A screw drives this nut to and fro, and the nut pushes the feet of a camera lift. Datum: the screw's axis; down is toward the deck.

- Screw: Tr10 x 3, stainless steel.
- A crossbar of 9.96 diameter passes crosswise, 15 below the datum, and must stay centred. It has a flat in its middle.
- A sliding shoe surrounds the nut in a window 24.2 wide and 20.04 long, and keeps it from tipping.
- The deck lies 24 below. Room above ends at 10.
- A magnet of 4 x 2 sits in the underside, 6.5 aft of the crossbar, covered against water. It trips switches under the deck.
- Load: 600 N when lifting, 1,060 N in a hoist, at the crossbar.
- It works in grit and sewage, greased after washing.
- 25 a year.

Against a stainless screw the nut should be the softer piece that wears, so it is brass. The block is milled to 24 x 20 to fit the shoe's window and is 32.5 high. It ends 1 mm above the deck, which brings the magnet close to its switches.

Four turns of thread, 12 mm, carry the load. Each turn bears on about 37 mm², so the hoist gives 1,060 / 147 = 7 MPa, low for brass. The other 8 mm of the bore is opened to 11.

The crossbar's 10 mm bore leaves 4.5 mm of metal to the screw's bore and 3 mm below. An M3 set screw from underneath meets the bar's flat and keeps it centred. The magnet's seat is 4.1 wide and 2.5 deep, so 0.5 mm of epoxy covers the magnet.

CAD program (build123d, mm):

```python
"""Lift nut."""

from math import asin, cos, degrees, radians, tan
from build123d import *

LEAD_IN = 0.4
MAGNET_SEAT = (4.1, 2)
POTTING = 0.5
PIVOT_Y, LOW_PIVOT_Z, TOP_PIVOT_Z = -30, 139, 172
ARM_L = 144
ARM_ANGLE = degrees(asin((TOP_PIVOT_Z - LOW_PIVOT_Z) / ARM_L))
SLIDER_Y = PIVOT_Y + ARM_L * cos(radians(ARM_ANGLE))
CROSSBAR_D = 10
SCREW_Z = 154
SCREW_D = 10
SCREW_LEAD = 3
SCREW_TIP_Y = 39
NUT_W, NUT_L, NUT_Z, NUT_TOP, NUT_MAGNET_Y = 24, 20, 131, 163.5, 6.5
NUT_CORE, NUT_MAJOR, NUT_THREAD_L, FLANK_PLAY = 7.3, 10.5, 12, 0.08
NUT_PHASE = (SCREW_TIP_Y + SCREW_LEAD / 2 - SLIDER_Y + NUT_L / 2) % SCREW_LEAD
X = Vector(1, 0, 0)
Y = Vector(0, 1, 0)


def facing(origin, z_dir, x_dir=None):
    """A place whose z points along z_dir."""
    return Plane(origin, x_dir or (Y * z_dir.X if abs(z_dir.X) == 1 else X), z_dir).location


def half_section(*points):
    """Half of a round piece's section, from (radius, z) corners."""
    with BuildSketch(Plane.XZ) as section:
        with BuildLine():
            Polyline(*points, close=True)
        make_face()
    return section.sketch


def cut_round(places, *profile):
    """Takes a round hollow, given as (radius, z) from its mouth down, out of the piece at each place."""
    tool = Solid.revolve(half_section((0, 0), *profile).face(), 360, Axis.Z)
    with Locations(*places):
        add(tool, mode=Mode.SUBTRACT)


def drilled(places, d, depth, point=False):
    cut_round(places, (d / 2, 0), (d / 2, -depth), (0, -depth - 0.3 * d * point))


def bored(places, d, depth):
    """A seat with a lead-in and a flat shoulder."""
    cut_round(places, (d / 2 + LEAD_IN, 0), (d / 2, -LEAD_IN), (d / 2, -depth), (0, -depth))


def thread_groove(inner, outer, half_width):
    """One right-handed turn, whose section lies about z = 0 on +x."""
    with BuildPart() as one_turn:
        with BuildLine() as path:
            Helix(SCREW_LEAD, SCREW_LEAD, SCREW_D / 2)
        sweep(half_section(*[(r, side * half_width(r)) for r, side in ((inner, -1), (outer, -1), (outer, 1), (inner, 1))]), path.line, is_frenet=True)
    return one_turn.part


def screw_gap(r):
    """Half the width of the screw's groove."""
    return SCREW_LEAD / 4 + (r - SCREW_D / 2 + SCREW_LEAD / 4) * tan(radians(15))


def nut_gap(r):
    return SCREW_LEAD / 2 - screw_gap(r) + FLANK_PLAY


def nut_blank():
    """z runs aft along the screw, y down."""
    with BuildPart() as blank:
        with Locations((0, SCREW_Z - NUT_TOP)):
            Box(NUT_W, NUT_TOP - NUT_Z, NUT_L, align=(Align.CENTER, Align.MIN, Align.MIN))
        bored([facing((NUT_W / 2, SCREW_Z - LOW_PIVOT_Z, NUT_L / 2), X)], CROSSBAR_D, NUT_W)
        drilled([Pos(0, 0, NUT_L)], NUT_CORE, NUT_L)
        drilled([Pos(0, 0, NUT_L)], NUT_MAJOR + 0.5, NUT_L - NUT_THREAD_L)
        drilled([facing((0, SCREW_Z - NUT_Z, NUT_L / 2), Y)], 3, LOW_PIVOT_Z - NUT_Z)
        drilled([facing((0, SCREW_Z - NUT_Z, NUT_L / 2 + NUT_MAGNET_Y), Y)], MAGNET_SEAT[0], MAGNET_SEAT[1] + POTTING)
    return blank.part


groove = thread_groove(NUT_CORE / 2 - 0.3, NUT_MAJOR / 2, nut_gap)
with BuildPart() as nut:
    add(nut_blank())
    for turn in range(-2, round(NUT_THREAD_L / SCREW_LEAD) + 1):
        with Locations((0, 0, NUT_PHASE + turn * SCREW_LEAD)):
            add(groove, mode=Mode.SUBTRACT, clean=False)

result = nut.part
```
